Design the replaceable block in which a stamping die pierces 0.5 mm brass strip, shear strength 340 MPa. Positions are (x, y) from the die's centre.

- It fills a through window in an 18 mm plate: x ±13, y 74 to 120, corners R2, top flush. A hard plate lies below; guides bolted above overlap it.
- Round punches of 1.5 mm at (8.5, 112) and 1.3 mm at (-7.4, 112) enter by 1.5 mm. Slugs leave through 4 mm holes below.
- A 1.48 mm pilot dips 1.5 mm into the face at (8.5, 104); a stray slug there must fall out too.
- Sprung lifters at (8.5, 96) and (-6, 80): 4.47 mm stem, 6 mm head 3 mm high, 13.5 mm overall. They stop 2.5 mm above the face. Their 6 mm springs come from below.
- Low burr; the face is reground between long runs. 20 a year, plus spares.

Piercing takes only pi x (1.5 + 1.3) x 0.5 x 340 = 1.5 kN, so edge wear decides the material: D2 at 60 HRC.

I give the punches 0.035 mm a side, 7% of the strip, which makes the holes 1.57 and 1.37 mm. They stay straight for 4 mm, so regrinding does not change their size, then open to 3 mm so the slugs drop freely. The pilot's hole is 1.6 mm over the same relief.

The lifters need a shoulder 13.5 - 3 - 2.5 = 8 mm below the face. Their bores are 4.5 mm down to there and 6.8 mm below, for head and spring.

Lifter and slug holes are drilled soft. After hardening and grinding, the wire cuts the small holes and the outline, so the edges sit true to the window. The outline is 0.003 mm a side smaller than the window: it slides in by hand and hardly shifts.

The part in OpenSCAD (millimetres):

```openscad
// Piercing insert.

$fn = 96;

CORE_M8 = 6.8;
DIE_T = 18;
FEED = 8;
CUT_GAP = 0.035;
LAND = 4;
CARRIER_X = 8.5;
PIERCE_Y = 14 * FEED;
SENSE_Y = 12 * FEED;
PILOT_HOLE = 1.5;
DETENT_HOLE = 1.3;
PIERCED = [[[CARRIER_X, PIERCE_Y], PILOT_HOLE], [[-7.4, PIERCE_Y], DETENT_HOLE]];  // place, diameter
PILOT = [CARRIER_X, 13 * FEED];
SENSOR = [CARRIER_X, SENSE_Y];
PILOT_CLEAR = 1.6;
SLUG_D = 3;
INSERT_W = 26;
INSERT_R = 2;
INSERT_PLAY = 0.003;  // a side; the wire skims each insert to its measured window
INSERT_Y = [74, 120];
LIFTERS = [SENSOR, [-6, 80]];  // a misfeed sensing pin dips into the first, which is hollow
LIFTER_D = 4.5;
LIFTER_GUIDE = 8;
SLUG_HOLES = [PIERCED[0][0], PIERCED[1][0], PILOT];
eps = 0.01;

module holes(places, d, z0, z1) {
    for (place = places)
        translate([place.x, place.y, z0])
            cylinder(d = d, h = z1 - z0);
}

// A rectangle with rounded corners.
module patch(x0, x1, y0, y1, grow = 0, r = 0) {
    translate([x0 - grow + r, y0 - grow + r])
        offset(r = r)
            square([x1 - x0 + 2 * (grow - r), y1 - y0 + 2 * (grow - r)]);
}

module insert_outline() {
    patch(-INSERT_W / 2, INSERT_W / 2, INSERT_Y[0], INSERT_Y[1], -INSERT_PLAY, INSERT_R);
}

module lifter_holes() {
    holes(LIFTERS, LIFTER_D, -eps, DIE_T + eps);
    holes(LIFTERS, CORE_M8, -eps, DIE_T - LIFTER_GUIDE);
}

difference() {
    linear_extrude(DIE_T) insert_outline();
    lifter_holes();
    holes(SLUG_HOLES, SLUG_D, -eps, DIE_T - LAND);
    holes([PILOT], PILOT_CLEAR, -eps, DIE_T + eps);
    for (p = PIERCED)
        holes([p[0]], p[1] + 2 * CUT_GAP, -eps, DIE_T + eps);
}
```
